This motor shaft delivers up to 220 N m at its front end and bears 4,000 N across it, 40 mm ahead of the flange face; 2,000 are needed a year. In millimetres behind that face, it carries a coupling (38 k6, -80 to 0, key 10 x 8 x 70, centre thread M12), a seal lip (45 diameter, near 12), a bearing (bore 45, 31 to 50), a clamped rotor core (50 diameter, 72 to 364; the sheets' bore is 49.92), an aluminium brake hub (bore 36, 385 to 454.5, key 10 x 8 x 40 centred at 420), a 0.5 shim and a bearing (bore 35, 455 to 472). Behind that bearing come a second 0.5 shim and a DIN 471 circlip, and the rear end at 477 takes an encoder's 1:10 taper of 9.25, drawn in by an M5 screw.

I turn it from C45 and grind the seats between centres. The seal's track should be hardened.

One 56 mm collar, from 50 to 72 mm, gives both main shoulders: the front bearing stops against one side and the rotor core against the other. From it the seat diameters only fall, 50, 36 and 35 mm to the rear and 45 and 38 mm to the front, so every ring-shaped piece goes on from its own end.

The rotor's seat is 0.08 mm over the sheets' bore. The hub's is 36.06 mm, since aluminium grows more: at 110 °C about 0.02 mm of grip is left.

The loaded section nearest to yield is the output keyway's inner end, 5 mm ahead of the flange face. There 4,000 N x 35 mm gives 30 MPa and 220 N m gives 22 MPa of shear, 48 MPa combined, against a yield of about 305 MPa. But the bending reverses with every turn, and the torque between starting and stopping, so fatigue counts too. At the front bearing's shoulder 4,000 N x 80.5 mm gives 36 MPa and 220 N m gives 12 MPa of shear. In a sharp inner corner the stress has no bound on paper, and a grinding wheel can't cut one. So that corner, like those at 0, 72, 385 and 454 mm, has a 0.4 mm radius, which the pieces seated there clear. Such a radius raises the 36 MPa about 2.7 times and the shear about 2.2 times, to 108 MPa combined. The output keyway's end is still the weakest place: on the full 38 mm, 26 MPa raised about 2.1 times and 20.4 MPa of shear raised about 3 times make 119 MPa combined, against a fatigue limit of about 240 MPa. Both keyways are closed at their ends and 9.98 mm wide, to grip the keys. The corners of their floors, still drawn sharp, must get the 0.25 to 0.4 mm radius of DIN 6885.

CAD program (FreeCAD, mm):

```python
"""Shaft."""

import math

import FreeCAD as App
import Part
from FreeCAD import Vector

REAR_AT = 452
LEAD = 0.5  # lead-in chamfer
FRONT_BEARING = (45, 85, 19)  # 6209 C3, floating
FRONT_BEARING_AT = 31
STACK_AT = 78
END_D, END_L, CENTRE_THREAD, CENTRE_THREAD_L = 38, 80, 12, 28
KEY_W, KEY_H, KEY_L, KEYWAY_DEEP = 10, 8, 70, 5
COLLAR_D, SEAT_D, HUB_SEAT_D, TIGHT = 56, 50, 36, 0.02
KEYWAY_W = KEY_W - TIGHT  # P9
BEARING_TIGHT, HUB_SHRINK = 0.01, 0.06  # bearing seats k5; the aluminium hub keeps 0.02 at 110 C
SHOULDER_R = 0.4  # in the inner corners, against fatigue; the pieces seated there clear it
HUB_KEY_L = 40
HUB_KEY_AT = 420
REAR_BEARING, REAR_BEARING_AT = (35, 72, 17), 455  # 6207 C3, fixed
REAR_BEARING_END_AT = REAR_BEARING_AT + REAR_BEARING[2]
SHIM = (35.2, 45, 0.5)  # DIN 988, chosen to size: one sets the brake's gap, one takes up the play at the circlip
CLIP_AT, CLIP_GROOVE_D, CLIP_GROOVE_W, CLIP_T = REAR_BEARING_END_AT + SHIM[2], 33, 1.6, 1.5  # DIN 471
CLIP_GROOVE_AT = CLIP_AT + CLIP_T - CLIP_GROOVE_W
SHAFT_END_AT, TAPER_D, TAPER, TAPER_L, TAPER_THREAD_L = 477, 9.25, 0.1, 12, 26  # encoder taper 1:10
PLATE_T = 6
BRAKE_L = 46
BRAKE_GAP = 0.5
POLE_CLEAR = 0.2  # gap between the brake's fixed body and the motor's rear shield, whose front face is at REAR_AT
ARMATURE_T = 11
SPRING_T = 0.8
SPRING_PRESS = 0.5  # gap between the brake's armature and its flat spring when the brake is released
HUB_T = 8
POLE_AT = REAR_AT - POLE_CLEAR - BRAKE_L
ARMATURE_AT = POLE_AT - BRAKE_GAP - ARMATURE_T
SPRING_AT = ARMATURE_AT - SPRING_PRESS - SPRING_T
HUB_AT = SPRING_AT - HUB_T


def slope(length, angle):
    return length * math.tan(math.radians(angle))


def chamfered(corners):
    """The points (diameter, z) of a turned outline whose corners are (diameter, z) or (diameter, z, chamfer)."""
    points = []
    for k, (d, z, *size) in enumerate(corners):
        if not size:
            points.append((d, z))
            continue
        for other in (corners[k - 1], corners[(k + 1) % len(corners)]):
            share = size[0] / math.sqrt((other[0] - d) ** 2 / 4 + (other[1] - z) ** 2)
            points.append((d + (other[0] - d) * share, z + (other[1] - z) * share))
    return points


def half_section(corners, rounds, radius):
    """The face to revolve about Z; the corners listed in rounds, all square, get the radius."""
    points = [Vector(d / 2, 0, z) for d, z in chamfered(corners)]
    edges = []
    last = points[-1]
    for k, p in enumerate(points):
        if any(abs(p.x - d / 2) + abs(p.z - z) < 1e-4 for d, z in rounds):
            back = (points[k - 1] - p).normalize() * radius
            ahead = (points[(k + 1) % len(points)] - p).normalize() * radius
            middle = p + (back + ahead) * (1 - math.sqrt(0.5))
            edges.append(Part.LineSegment(last, p + back).toShape())
            edges.append(Part.Arc(p + back, middle, p + ahead).toShape())
            last = p + ahead
        else:
            edges.append(Part.LineSegment(last, p).toShape())
            last = p
    return Part.Face(Part.Wire(edges))


def keyway(y, z, length):
    """The round-ended cutter of a keyway along Z, its floor at height y and its middle at z."""
    r = KEYWAY_W / 2
    z0, z1 = z - length / 2 + r, z + length / 2 - r
    outline = Part.Wire([
        Part.LineSegment(Vector(r, y, z0), Vector(r, y, z1)).toShape(),
        Part.Arc(Vector(r, y, z1), Vector(0, y, z1 + r), Vector(-r, y, z1)).toShape(),
        Part.LineSegment(Vector(-r, y, z1), Vector(-r, y, z0)).toShape(),
        Part.Arc(Vector(-r, y, z0), Vector(0, y, z0 - r), Vector(r, y, z0)).toShape(),
    ])
    return Part.Face(outline).extrude(Vector(0, KEY_H, 0))


CENTRE_SINK_D, TAPER_SINK_D = CENTRE_THREAD + 2, TAPER_D - TAPER + 2 * slope(1, 30)  # 60 degree centres
COLLAR_AT, PLATE_AT = FRONT_BEARING_AT + FRONT_BEARING[2], STACK_AT - PLATE_T
FRONT_JOURNAL_D, REAR_JOURNAL_D, HUB_JOURNAL_D = FRONT_BEARING[0] + BEARING_TIGHT, REAR_BEARING[0] + BEARING_TIGHT, HUB_SEAT_D + HUB_SHRINK
SHAFT_FRONT = [(END_D + TIGHT / 2, -END_L, 1), (END_D + TIGHT / 2, 0), (FRONT_JOURNAL_D, 0, 1), (FRONT_JOURNAL_D, COLLAR_AT), (COLLAR_D, COLLAR_AT, LEAD)]
SHAFT_REAR = [(COLLAR_D, PLATE_AT, LEAD), (SEAT_D, PLATE_AT), (SEAT_D, HUB_AT, 1), (HUB_JOURNAL_D, HUB_AT), (HUB_JOURNAL_D, REAR_BEARING_AT - 1),
              (REAR_JOURNAL_D, REAR_BEARING_AT - 1), (REAR_JOURNAL_D, SHAFT_END_AT, 1)]
SHAFT_TAPER = [(TAPER_SINK_D, SHAFT_END_AT), (TAPER_D - TAPER, SHAFT_END_AT - 1), (TAPER_D - TAPER * TAPER_L, SHAFT_END_AT - TAPER_L)]
SHAFT_ROUNDS = [(END_D + TIGHT / 2, 0), (FRONT_JOURNAL_D, COLLAR_AT), (SEAT_D, PLATE_AT), (HUB_JOURNAL_D, HUB_AT), (REAR_JOURNAL_D, REAR_BEARING_AT - 1)]
SHAFT_KEYWAYS = [(END_D, -END_L / 2, KEY_L), (HUB_SEAT_D, HUB_KEY_AT, HUB_KEY_L)]

centre = [(0, CENTRE_THREAD_L - END_L), (CENTRE_THREAD, CENTRE_THREAD_L - END_L), (CENTRE_THREAD, slope(1, 60) - END_L), (CENTRE_SINK_D, -END_L)]
screw = [(5, SHAFT_END_AT - TAPER_L), (5, SHAFT_END_AT - TAPER_THREAD_L), (0, SHAFT_END_AT - TAPER_THREAD_L)]
section = half_section(centre + SHAFT_FRONT + SHAFT_REAR + SHAFT_TAPER + screw, SHAFT_ROUNDS, SHOULDER_R)
shaft = section.revolve(Vector(0, 0, 0), Vector(0, 0, 1), 360)

groove_at = Vector(0, 0, CLIP_GROOVE_AT)
groove = Part.makeCylinder(SEAT_D / 2, CLIP_GROOVE_W, groove_at).cut(Part.makeCylinder(CLIP_GROOVE_D / 2, CLIP_GROOVE_W, groove_at))
shaft = shaft.cut(groove)

for d, middle, length in SHAFT_KEYWAYS:
    shaft = shaft.cut(keyway(d / 2 - KEYWAY_DEEP, middle, length))

result = shaft
Part.show(result)
```
